Design the left side of a hot-swap drive tray, including the strip that closes its front frame underneath. Coordinates in mm: x from centre, y from the tray face, z from mid-height.

A drive flank stands at x = -50.8 and ends at y = 167.6; the bay wall is at x = -53. Undercut flat-head 6-32 screws enter at y = 37.5 and 139.1, z = -6.45. Each rail takes half of the 45 N plugging force.

Between rail and drive runs a clear light guide 1.1 thick, z = 0.7 to 6.3, with pegs of 1.5 diameter at y = 25, 83 and 148, z = 3.5.

The right rail offers a cross web at y = 17.4 to 18.2 with a tenon 3 high at z = -6.5, a top bridge with its underside at z = 12.5, and a lower ear ending at x = 43. Eight earthing fingers, 5 wide at 10.9 pitch from x = -39.1, pass the lower strip between y = 11.5 and 18.2. Volume: 200,000 a year.

The tight spot is beside the light guide: 1.1 of plastic and a wall must fit between drive and bay. Steel of 0.8 mm does it, reaching x = -52.9. Galvanised DX51D from a progressive die also earths the drive and needs no paint.

The wall steps outward by 1.1 above z = -1.5, at 35°, leaving the lower half close to the drive for its screws. The step runs unbroken from rail into front wall, which stiffens the root.

A slot of 1.0 x 3.8 takes the tenon, so the web sets the position before welding. The top tab lies 0.15 below the bridge to vent zinc vapour; the bottom strip stops 0.15 short of the ear for the seam weld. Notches of 5.8 clear the fingers.

Drive holes are countersunk for flat heads. The three 1.7 peg holes have 2.6 countersinks outside, so the melted pegs finish flush and do not rub the bay.

CAD program (FreeCAD, mm):

```python
"""Left rail."""

import FreeCAD as App
import Part
from FreeCAD import Vector
from math import radians, sin, tan

REAR, DRIVE_Z = 167.6, -12.8  # a drive 26.1 high ends level with the top bridge
BIG_W, BIG_HOLE_H, BIG_HOLES = 101.6, 6.35, [REAR - 28.5 - 101.6, REAR - 28.5]
BIG_SEAT = (4.6, 5.4, 82)
SHEET, BEND_R = 0.8, 0.8
INNER = BIG_W / 2 + 0.2
OUTER, WALL_X = INNER + SHEET, INNER + SHEET / 2
HALF = 13.3
BRIDGE_Z = HALF - SHEET / 2
BOX_FRONT = 8.5
BOX_REAR = 18.2
RAIL_TOP = 6.5
BRIDGE_Y = BOX_FRONT + 0.2  # the bezel seats on the web, just clear of this edge
WEB_X = (-45, 48.6)
WEB_Y = BOX_REAR - SHEET
TENON_Z = -6.5
TENON_W = 3
SEAM_X, LAP_X, WELD_GAP = 43, WEB_X[0] - 0.4, 0.15  # the gap lets the zinc's vapour out of the lap
JIG_HOLE = (-47.5, 13)
JIG_D = 1.8
LEFT_BOTTOM, JOGGLE_Z, JOGGLE_ANGLE = -10.3, -1.5, 35
GUSSET_Y, GUSSET_Z = 25, 9.6
PROUD = 1
MID = HALF + PROUD
FINGER_X, FINGER_PITCH, FINGER_COUNT = -39.1, 10.9, 8
FINGERS = [FINGER_X + FINGER_PITCH * i for i in range(FINGER_COUNT)]
NOTCH_W = 5.8
NOTCH_Y = 11
PIPE_T = 1.1
PIPE_Z = (5.2, 1.8)
PIPE_END = 166.5
PEG_SEAT = (1.7, 2.6, 90)
PEGS = (25, 83, 148)
PEG_Z = sum(PIPE_Z) / 2

X, Y, Z = Vector(1, 0, 0), Vector(0, 1, 0), Vector(0, 0, 1)


def outline(u, v, *corners):
    """A face in the plane of the axes u and v, from corners (u, v) or (u, v, radius)."""
    points = [u * c[0] + v * c[1] for c in corners]
    bends = []
    for i, (point, corner) in enumerate(zip(points, corners)):
        back, on = (points[i - 1] - point).normalize(), (points[(i + 1) % len(points)] - point).normalize()
        radius, half_angle = sum(corner[2:]), back.getAngle(on) / 2
        reach = radius / tan(half_angle)
        middle = point + (back + on).normalize() * (radius / sin(half_angle) - radius) if radius else None
        bends.append((point + back * reach, middle, point + on * reach))
    edges = []
    for (start, middle, end), following in zip(bends, bends[1:] + bends[:1]):
        if middle is not None:
            edges.append(Part.Arc(start, middle, end).toShape())
        edges.append(Part.LineSegment(end, following[0]).toShape())
    return Part.Face(Part.Wire(edges))


def folded(y, length, points):
    """Sheet bent along the middle line through points (x, z), from depth y towards the front."""
    line = [Vector(x, z, 0) for x, z in points]
    lefts = [Vector(0, 0, 1).cross(b - a).normalize() for a, b in zip(line, line[1:])]
    radii = [0] + [BEND_R] * (len(line) - 2) + [0]
    skins = {1: [], -1: []}
    for point, before, after, radius in zip(line, lefts[:1] + lefts, lefts + lefts[-1:], radii):
        for side, skin in skins.items():
            corner = point + (before + after) * (side * SHEET / 2 / (1 + before.dot(after)))
            skin.append((corner.x, corner.y, radius + SHEET * (side * before.cross(after).z < -1e-6)))
    face = outline(X, Z, *skins[1], *reversed(skins[-1]))
    return face.translated(Vector(0, y, 0)).extrude(Vector(0, -length, 0))


joggle_x, lap_z = -WALL_X - PIPE_T, BRIDGE_Z - SHEET - WELD_GAP
joggle = [(joggle_x, JOGGLE_Z + PIPE_T / tan(radians(JOGGLE_ANGLE))), (-WALL_X, JOGGLE_Z)]

# Side wall with the bottom bridge, whose end is welded to the pivot's lower ear, and the tab that is welded under the top bridge
rail = folded(BOX_REAR, BOX_REAR - BRIDGE_Y, [(LAP_X, lap_z), (joggle_x, lap_z), *joggle, (-WALL_X, -BRIDGE_Z), (SEAM_X - WELD_GAP, -BRIDGE_Z)])
# Rail: the joggle that takes the light pipe runs unbroken into the side wall, and stiffens the root
rail = rail.fuse(folded(REAR, REAR - BOX_REAR, [(joggle_x, HALF), *joggle, (-WALL_X, -HALF)])).removeSplitter()
profile = outline(
    Y, Z,
    (0, -MID), (BOX_REAR, -MID), (BOX_REAR, LEFT_BOTTOM, 1), (140, LEFT_BOTTOM, 5), (152, LEFT_BOTTOM - 2, 2), (155, LEFT_BOTTOM, 2),
    (165, LEFT_BOTTOM, 2), (165, -6.5, 2), (162.5, -3, 1), (162.5, 1.2, 0.4), (PIPE_END, 1.2, 1), (PIPE_END, RAIL_TOP - 0.5, 2),
    (149.5, RAIL_TOP + 1, 1), (148, RAIL_TOP, 1), (GUSSET_Y, RAIL_TOP, 5), (BOX_REAR, GUSSET_Z, 1), (BOX_REAR, MID), (0, MID),
).translated(Vector(-OUTER - PIPE_T, 0, 0)).extrude(Vector(2 * (OUTER + PIPE_T), 0, 0))
rail = rail.common(profile)

slot_w = TENON_W + 0.8
tenon_slot = Part.makeBox(4 * SHEET, SHEET + 0.2, slot_w, Vector(-WALL_X - 2 * SHEET, WEB_Y - 0.1, TENON_Z - slot_w / 2))
tenon_slot = tenon_slot.makeFillet(0.3, [e for e in tenon_slot.Edges if e.BoundBox.XLength > SHEET])
# Room for the fingers in a bridge, open to the rear
finger_notches = []
for x in FINGERS:
    notch = Part.makeBox(NOTCH_W, BOX_REAR + 1 - NOTCH_Y, HALF, Vector(x - NOTCH_W / 2, NOTCH_Y, -HALF))
    front = [e for e in notch.Edges if e.BoundBox.ZLength > 1 and e.CenterOfMass.y < NOTCH_Y + 0.1]
    finger_notches.append(notch.makeFillet(0.4, front))
jig_hole = Part.makeCylinder(JIG_D / 2, HALF, Vector(*JIG_HOLE, 0))
rail = rail.cut([tenon_slot, *finger_notches, jig_hole])

# Side holes of SFF-8301, and holes for the light pipe's pegs
for x, ys, z, (hole, mouth, angle) in ((OUTER, BIG_HOLES, DRIVE_Z + BIG_HOLE_H, BIG_SEAT), (OUTER + PIPE_T, PEGS, PEG_Z, PEG_SEAT)):
    for y in ys:
        centre = Vector(-x, y, z)
        rail = rail.cut(Part.makeCylinder(hole / 2, 2 * SHEET, centre, X))
        rail = rail.cut(Part.makeCone(mouth / 2, 0, mouth / 2 / tan(radians(angle / 2)), centre, X))

result = rail
Part.show(result)
```
